- Job: joins five leads, two spring contacts, two varistors, a gas tube and two lamps in a potted 230 V surge protector. 10 A steady, 10 kA surges.
- Datum: board centre; x, y in mm.
- Spring blades 8 x 0.15 at (±10.8, 2.36); phase blades 4 x 0.5 at (±15.8, 7); neutral blade 5 x 0.5 at (0, 10).
- 1.5 mm² strands at (-10.3, -2), (9.5, -7.7), (9.3, -1.7), (-4, -9.5), (-3.3, -2.2).
- Lamp legs, 0.5 square, 2.54 apart in y, about (±19.4, -9.4). Gas tube wires, 1 mm, at (2.5, -0.5) and (2.5, -10.5).
- Carrier pegs 1.4 at (±11.8, 9.6).
- Cup inside: 44.6 x 24.6, corners about 1.2. Ledges 1.2 wide at x ±14.5 start at y ±10.
- The board is pressed into liquid resin; air behind it must escape.
- 50,000 yearly.

Glass-epoxy board, 1.6 mm thick, suits the soldered blades and the heavy copper that 10 A needs. It is etched, drilled and routed.

The outline is 44.2 x 24.2 mm, about 0.2 mm clear of the cup on each side. That gap alone is too fine to vent trapped air. The corners are therefore rounded to 3 mm against the cup's 1.2 mm, and two notches, 7 mm wide and 2.2 mm deep, open the front edge. They stop 0.5 mm short of the ledges, so the support stays whole.

Blades go through round-ended slots 0.6 mm longer than themselves. The slots are 0.8 mm wide for the 0.5 mm copper and 0.5 mm wide for the thin springs.

Lead holes are 2.15 mm, gas tube holes 1.2 mm and lamp holes 0.9 mm, the last to clear the 0.71 mm diagonal of a square leg. Peg holes are 1.6 mm.

The model, in FreeCAD:

```python
"""Board."""

import FreeCAD as App
import Part
from FreeCAD import Vector
import math

BOARD_W = 44.2
BOARD_D = 24.2
BOARD_T = 1.6
BOARD_R = 3
SLOT_W, SPRING_SLOT_W, SLOT_PLAY, WIRE_HOLE = 0.8, 0.5, 0.6, 2.15
VENT_W, VENT_D, VENT_X, VENT_R = 7, 2.2, 9.9, 1  # two notches and the four corners let the air out from behind the board
POLE_X = 10.8
DISC_T = 2.5
PLATE_T = 0.5
NEUTRAL_Y = 10
NEUTRAL_BLADE = 5
PHASE_BLADE = 4
NECK_SHIFT = 5  # the phase leaves a disc outward of its middle and neutral inward, so that they cross its rim far apart
DISC_Y = NEUTRAL_Y - (PLATE_T + DISC_T) / 2
ELECTRODE_Y = DISC_Y - (PLATE_T + DISC_T) / 2
JOINT_T = 0.3
JOINT_Z = -19.5
JOINT_Y = ELECTRODE_Y - (PLATE_T + JOINT_T) / 2
CARRIER_T = 2.5
PEG_X = 11.8
PEG_Y = 9.6
PEG_HOLE = 1.6
SPRING_W = 8
SPRING_T = 0.15
TIP_L = 3.4
LEAN = 15
TIP_Y, HEEL_Z, ROOT_Z = JOINT_Y - (JOINT_T + SPRING_T) / 2, JOINT_Z + TIP_L / 2, -CARRIER_T - 2 * SPRING_T
SPRING_Y = TIP_Y - (ROOT_Z - HEEL_Z) * math.tan(math.radians(LEAN))
TUBE_AT = (2.5, -5.5)
TUBE_PITCH = 10
TUBE_HOLE = 1.2
LED_X = 19.4
LED_Y = -9.4
LEG_PITCH = 2.54
LEG_HOLE = 0.9
PADS = {"CTRL": (-10.3, -2), "L_OUT": (9.5, -7.7), "L": (9.3, -1.7), "PE": (-4, -9.5), "N": (-3.3, -2.2)}
SIDES = (1, -1)
PEGS, LAMPS = ([(side * x, y) for side in SIDES] for x, y in ((PEG_X, PEG_Y), (LED_X, LED_Y)))
SPRING_SLOTS = [(side * POLE_X, SPRING_Y, SPRING_W + SLOT_PLAY, SPRING_SLOT_W) for side in SIDES]
PHASE_SLOTS = [(side * (POLE_X + NECK_SHIFT), ELECTRODE_Y, PHASE_BLADE + SLOT_PLAY, SLOT_W) for side in SIDES]
NEUTRAL_SLOT = (0, NEUTRAL_Y, NEUTRAL_BLADE + SLOT_PLAY, SLOT_W)
BOARD_SLOTS = [*SPRING_SLOTS, *PHASE_SLOTS, NEUTRAL_SLOT]


def rounded_box(x, y, width, depth, radius):
    box = Part.makeBox(width, depth, BOARD_T, Vector(x - width / 2, y - depth / 2, 0))
    upright = [e for e in box.Edges if e.BoundBox.ZLength > BOARD_T / 2]
    return box.makeFillet(radius, upright)


def slot(x, y, length, width):
    r = width / 2
    h = length / 2 - r
    a, b = Vector(x - h, y - r, 0), Vector(x + h, y - r, 0)
    c, d = Vector(x + h, y + r, 0), Vector(x - h, y + r, 0)
    outline = Part.Wire([
        Part.LineSegment(a, b).toShape(),
        Part.Arc(b, Vector(x + h + r, y, 0), c).toShape(),
        Part.LineSegment(c, d).toShape(),
        Part.Arc(d, Vector(x - h - r, y, 0), a).toShape(),
    ])
    return Part.Face(outline).extrude(Vector(0, 0, BOARD_T))


def hole(x, y, diameter):
    return Part.makeCylinder(diameter / 2, BOARD_T + 2, Vector(x, y, -1))


def pair(x, y, pitch):
    return [(x, y - pitch / 2), (x, y + pitch / 2)]


board = rounded_box(0, 0, BOARD_W, BOARD_D, BOARD_R)
cuts = [rounded_box(side * VENT_X, -BOARD_D / 2, VENT_W, 2 * VENT_D, VENT_R) for side in SIDES]
cuts += [slot(*place) for place in BOARD_SLOTS]
cuts += [hole(x, y, WIRE_HOLE) for x, y in PADS.values()]
cuts += [hole(x, y, LEG_HOLE) for lamp in LAMPS for x, y in pair(*lamp, LEG_PITCH)]
cuts += [hole(x, y, TUBE_HOLE) for x, y in pair(*TUBE_AT, TUBE_PITCH)]
cuts += [hole(x, y, PEG_HOLE) for x, y in PEGS]

result = board.cut(cuts)
Part.show(result)
```
